- Ends a robot's drive housing. One design serves top and bottom, left and right; 100 a year.
- Datum: joint axis x = y = 0; z outward, inner face z = 122, in mm.
- Axle plug: 22 across, flange 54, three M6 on a 40 circle.
- Walls, 12 thick: y = ±89 from x = −343 to −105, and x = −337.
- Motor: axis x = −240.7, flange 84 square, passing through; its carrier slides 10 along x and is clamped at ±45, ±62 from the axis.
- Support beams at x = −320 and −115, M8 bolts at y = ±60; locating sleeves, 12 across and 4 high, at x = −115.
- Encoder head, 14 × 36, enters from outside at x = −57.8, on a carrier.
- Joint stops: radius 74, ±68°. Zero pin: 5 mm, radius 74, ±90°.
- Round guard, radius 98 inside, held by M4 screws in the plate's edges at x = −75 and −20.
- Belt covers: on seven M4 pillars on the inner face, at (−90, ±84), (−96, ±22), (−321, ±30) and (−112, 0).
- Encoder cable: one M4 clip on the outer face, at (−75, 62) or (−75, −62) by place.
- Load: 200 N along the axis, 705 ahead of it.

As the bottom plate it carries the whole robot forward of its beams. At the encoder opening the load gives 200 × 0.765 = 153 N m. With 15 mm thickness and about 133 mm of width left between the holes, that is some 30 MPa even without help from the walls. The plate is milled from 6061-T6.

It is 444 × 196 mm, with a round front end that the guard wraps. The motor's opening is 98 × 88 mm, and four slots let its carrier slide 10 mm.

One sleeve enters a 12 mm hole and the other a slot that points to it, so small errors in their spacing don't jam. The encoder carrier's two dowels are located the same way. Wall screws are sunk 6.5 mm, and two dowel holes place the walls.

Stop, pin and guard holes lie symmetrically about y = 0. The same plate therefore fits all four places.

The part in CadQuery (millimetres):

```python
"""Housing plate."""

import math
import cadquery as cq

BOTH = (-1, 1)
PITCH = {3: 0.5, 4: 0.7, 5: 0.8, 6: 1, 8: 1.25, 10: 1.5, 12: 1}
TAP_DRILL = {3: 2.5, 4: 3.3, 5: 4.2, 6: 5, 8: 6.8, 10: 8.5, 12: 11}
CLEAR = {3: 3.4, 4: 4.5, 5: 5.5, 6: 6.6, 8: 9}
LEAD_IN = 0.5
RING_DOWEL = (9, 12, 10)
RING_DOWEL_ROOM = 4.5
ROBOT_BEAM_XS = (300, 505)
SHOULDER_X = 620
SHOULDER_RANGE = (-13, 97)
HUB_L = 96
PULLEY_WEB = 10
PULLEY_FACE = HUB_L + PULLEY_WEB
RING_OD = 100
HEAD_GAP = 0.8
READ_HEAD = (14, 36, 15)
READ_HEAD_X = -(RING_OD / 2 + HEAD_GAP + READ_HEAD[0] / 2)
CARRIER_DOWEL_Y = 28
CARRIER_SCREW_Y = 37
CARRIER_BOSS_HALF, CARRIER_LEDGE, CARRIER_PLAY = 21.5, 3.2, 0.3
ZERO_PIN_D = 5
ZERO_PIN_R = 74
ZERO_PIN_ANGLE = 90
PLATE_CLIP_AT = (-75, 62)
STOP_R = 74
STOP_HEAD_D = 13
BUMPER_D = 20
SHOULDER_MIDDLE = sum(SHOULDER_RANGE) / 2
BUMPER_ANGLE = SHOULDER_RANGE[1] - SHOULDER_MIDDLE + 2 * math.degrees(math.asin((STOP_HEAD_D + BUMPER_D) / 4 / STOP_R))
PLATE_IN, PLATE_T, PLATE_HALF, PLATE_REAR = PULLEY_FACE + 16, 15, 98, -346
PLUG_D = 22
PLUG_PCD = 40
CHEEK_Y = 89
CHEEK_SCREWS = (-325, -225, -125)
CHEEK_DOWEL_X = -175
END_PLATE_X = -337
END_PLATE_SCREWS = (-40, 40)
MOUNT_YS, WALL_SCREW_SINK = (-60, 60), 6.5
MOTOR_X = -240.7
MOTOR_FLANGE = 84
SLIDE_SCREWS = (90, 124)
SLIDE_TRAVEL = 10
GUARD_SCREWS = (-75, -20)
FRONT_PILLARS = ((-90, 84), (-96, 22))
REAR_PILLARS = ((-321, -30), (-321, 30), (-112, 0))


def polar(radius, degrees):
    return (radius * math.cos(math.radians(degrees)), radius * math.sin(math.radians(degrees)))


MOUNT_XS = [x - SHOULDER_X for x in ROBOT_BEAM_XS]
PLATE_OUT = PLATE_IN + PLATE_T
WALL_POINTS = [(x, s * CHEEK_Y) for s in BOTH for x in CHEEK_SCREWS] + [(END_PLATE_X, y) for y in END_PLATE_SCREWS]
SLIDE_POINTS = [(MOTOR_X + i * SLIDE_SCREWS[0] / 2, j * SLIDE_SCREWS[1] / 2) for i in BOTH for j in BOTH]
FRONT_PILLAR_POINTS = [(x, s * y) for x, y in FRONT_PILLARS for s in BOTH]
BUMPER_POINTS = [polar(STOP_R, s * BUMPER_ANGLE) for s in BOTH]
CARRIER_FRONT = READ_HEAD_X + READ_HEAD[0] / 2
CARRIER_REAR = CARRIER_FRONT - READ_HEAD[0] - CARRIER_LEDGE


def window(x, length, width, radius):
    """A round-cornered block through the plate, centred on (x, 0)."""
    return (
        cq.Workplane("XY", origin=(x, 0, PLATE_IN))
        .rect(length, width)
        .extrude(PLATE_T)
        .edges("|Z")
        .fillet(radius)
    )


motor_window = window(MOTOR_X, MOTOR_FLANGE + SLIDE_TRAVEL + 4, MOTOR_FLANGE + 4, 8.5)
carrier_window = window(
    (CARRIER_REAR + CARRIER_FRONT) / 2,
    CARRIER_FRONT - CARRIER_REAR + 2 * CARRIER_PLAY,
    2 * (CARRIER_BOSS_HALF + CARRIER_PLAY),
    3 + CARRIER_PLAY,
)

plate = (
    cq.Workplane("XY", origin=(0, 0, PLATE_OUT))
    .moveTo(PLATE_REAR, -PLATE_HALF)
    .lineTo(0, -PLATE_HALF)
    .threePointArc((PLATE_HALF, 0), (0, PLATE_HALF))
    .lineTo(PLATE_REAR, PLATE_HALF)
    .close()
    .extrude(-PLATE_T)
    .edges("|Z and <X")
    .fillet(3)
    .cut(motor_window)
    .cut(carrier_window)
)

plate = (
    plate
    .pushPoints(SLIDE_POINTS).slot2D(CLEAR[6] + SLIDE_TRAVEL, CLEAR[6]).cutThruAll()
    .pushPoints([(0, 0)]).cskHole(PLUG_D, PLUG_D + 2 * LEAD_IN, 90)
    .polarArray(PLUG_PCD / 2, 0, 360, 3).hole(6)
    .pushPoints(WALL_POINTS).cboreHole(CLEAR[6], 11, WALL_SCREW_SINK)
    .pushPoints([(CHEEK_DOWEL_X, s * CHEEK_Y) for s in BOTH]).hole(5)
    .pushPoints([(x, y) for x in MOUNT_XS for y in MOUNT_YS]).hole(8)
)

# The front beam's two ring dowels locate the robot: one in a hole, the other in a slot that points to it.
plate = (
    plate
    .pushPoints([(MOUNT_XS[1], MOUNT_YS[1])])
    .cskHole(RING_DOWEL[1], RING_DOWEL[1] + 2 * LEAD_IN, 90, depth=RING_DOWEL_ROOM)
    .pushPoints([(MOUNT_XS[1], MOUNT_YS[0])])
    .slot2D(RING_DOWEL[1] + 2, RING_DOWEL[1], 90)
    .cutBlind(-RING_DOWEL_ROOM)
    .pushPoints(BUMPER_POINTS).hole(CLEAR[8])
)

# The head carrier's two dowels locate it in the same way, by a hole and a slot.
plate = (
    plate
    .pushPoints([(READ_HEAD_X, -CARRIER_DOWEL_Y)]).hole(5)
    .pushPoints([(READ_HEAD_X, CARRIER_DOWEL_Y)]).slot2D(6, 5, 90).cutThruAll()
    .pushPoints([(READ_HEAD_X, s * CARRIER_SCREW_Y) for s in BOTH]).hole(4)
    .pushPoints([polar(ZERO_PIN_R, s * ZERO_PIN_ANGLE) for s in BOTH]).hole(ZERO_PIN_D)
    .pushPoints([*FRONT_PILLAR_POINTS, *REAR_PILLARS, *[(PLATE_CLIP_AT[0], s * PLATE_CLIP_AT[1]) for s in BOTH]]).hole(4)
)

# Blind threads in the long edges, drilled three pitches deeper.
for s in BOTH:
    edge = cq.Workplane("XZ", origin=(0, s * PLATE_HALF, PLATE_IN + PLATE_T / 2)).pushPoints([(x, 0) for x in GUARD_SCREWS])
    thread = edge.circle(4 / 2).extrude(s * 8)
    core = edge.circle(TAP_DRILL[4] / 2).extrude(s * (8 + 3 * PITCH[4]))
    plate = plate.cut(thread).cut(core)

result = plate
```
